An airspeed probe stands out of a drone wing's leading edge and needs a small holder that keeps it pointing straight ahead and fairs it into the wing. Measured from the aircraft's nose at ground level (x right, y forward, z up), the 3 mm tube lies along y at x -137, z 194. Its tip is at y -191.5, its full diameter starts at y -202.5 and it ends at y -225.5.

The wing's nose is at y -209 there and sweeps back 6° toward the tip; the section is 29 mm thick on a 251 mm chord. A 6 mm hole in the wing gives the tube no support. The holder sees 19 m/s of air, sun and handling knocks, and 60 are made a year.

The wing's nose is swept and tapered along the span and curved round the section, so the mating face is the hard part. Sintering in PA12 gives that face directly. I cut the holder with the wing's own surface, moved 0.15 mm forward for glue.

Outside, it is a loft of ellipses. It runs straight between 20 of them in close steps, because a smooth loft through the six given rows would swing past the rear end and fold over itself. It starts about 5 mm across at y -202, just over the tube, swells to 27 mm wide at y -210 and wraps the wing's nose above and below back to y -219. The wrap gives the bond area and stops the holder from rocking. At y -219 the wing's skin lies only about 7.9 mm above and below the tube's axis. The holder reaches 8.7 mm there, so the wrap ends in an edge of about 0.8 mm; a reach of 12 mm would leave a blunt step of about 4 mm on each side. At y -214 it reaches 9.2 mm, and from there it closes gently toward the skin.

A 3.3 mm bore runs straight through along y and holds the tube with a 0.15 mm glue line. The holder starts about where the tube reaches full diameter, so about 10 mm of the slimmer nose stands in clear air.

CAD program (FreeCAD, mm):

```python
"""Pitot holder."""

import math
import FreeCAD as App
import Part
from FreeCAD import Vector

BOND = 0.15  # glue line
TRAILING_EDGE = 1.0  # blunt
ROOT_X, JOINT_X = 88, 318  # bonded joint at root
WING_ROWS = [  # x, leading edge y and z, trailing edge y and z, thickness, camber
    (ROOT_X, -204, 192, -460, 185, 30, 11),
    (JOINT_X, -228, 193, -460, 187, 26, 9),
]
PITOT_X = -137
PITOT_Z = 194
PITOT_TIP = -191.5
PITOT_LENGTH = 34
PITOT_SHANK = 3


def rod(d, start, way, length):
    return Part.makeCylinder(d / 2, length, start, way)


def faired(rows, count, sizes):
    """Rows at even steps on curves that pass through the given ones without overshoot; the first columns are sizes."""
    steps = [math.hypot(b[0] - a[0], max(abs(v - u) for u, v in zip(a[1:sizes], b[1:sizes]))) for a, b in zip(rows, rows[1:])]
    rates = [[(v - u) / h for u, v in zip(a, b)] for a, b, h in zip(rows, rows[1:], steps)]
    slopes = [rates[0], *([2 * p * q / (p + q) if p * q > 0 else 0 for p, q in zip(a, b)] for a, b in zip(rates, rates[1:])), rates[-1]]
    run, out = [0], []
    for h in steps:
        run.append(run[-1] + h)
    for i in range(count):
        s = run[-1] * i / (count - 1)
        k = sum(1 for r in run[1:-1] if r <= s)
        t, h = (s - run[k]) / steps[k], steps[k]
        out.append([(1 + 2 * t) * (1 - t) ** 2 * a + t * (1 - t) ** 2 * h * p + t * t * (3 - 2 * t) * b + t * t * (t - 1) * h * q
                    for a, b, p, q in zip(rows[k], rows[k + 1], slopes[k], slopes[k + 1])])
    return out


def wing_section(x, nose_y, nose_z, tail_y, tail_z, thick, camber):
    """A NACA four-digit section from nose to tail."""
    chord = nose_y - tail_y

    def half(s):
        return 5 * thick * (0.2969 * s ** 0.5 - 0.126 * s - 0.3516 * s ** 2 + 0.2843 * s ** 3 - 0.1036 * s ** 4) + s * TRAILING_EDGE / 2

    def skin(u):
        s = min(u * u, 1)
        arch = 1 - ((s - 0.4) / (0.4 if s < 0.4 else 0.6)) ** 2
        return Vector(x, nose_y - s * chord, nose_z + s * (tail_z - nose_z) + camber * arch + math.copysign(half(s), u))

    points = [skin(k / 14) for k in range(-14, 15)]
    curve = Part.BSplineCurve()
    curve.interpolate(Points=points, Parameters=[float(k) for k in range(29)])
    return Part.Wire([curve.toShape(), Part.LineSegment(points[-1], points[0]).toShape()])


def ellipse(y, half, high):
    centre = Vector(PITOT_X, y, PITOT_Z)
    curve = Part.Ellipse(centre + Vector(half, 0, 0), centre + Vector(0, 0, high), centre)
    return Part.Wire([curve.toShape()])


rows = [(-202, 2.5, 2.5), (-204.5, 4, 3.4), (-207, 8, 5.2), (-210, 13.5, 8.5), (-214, 13, 9.2), (-219, 9, 8.7)]  # y, half width, half height; the last ends just proud of the wing's skin
sections = [ellipse(y, half + 0.01, high) for y, half, high in faired(rows, 20, 3)]  # always wider than high, so that all start on the same side
holder = Part.makeLoft(sections, True, True)  # ruled: a smooth one would swing past its rear end

# The right wing between two of its rows, mirrored to the left
wing = Part.makeLoft([wing_section(*row) for row in WING_ROWS], True)
wing = wing.mirror(Vector(0, 0, 0), Vector(1, 0, 0)).translated(Vector(0, BOND, 0))
shank = rod(PITOT_SHANK + 2 * BOND, Vector(PITOT_X, PITOT_TIP, PITOT_Z), Vector(0, -1, 0), PITOT_LENGTH)

result = holder.cut([wing, shank])
Part.show(result)
```
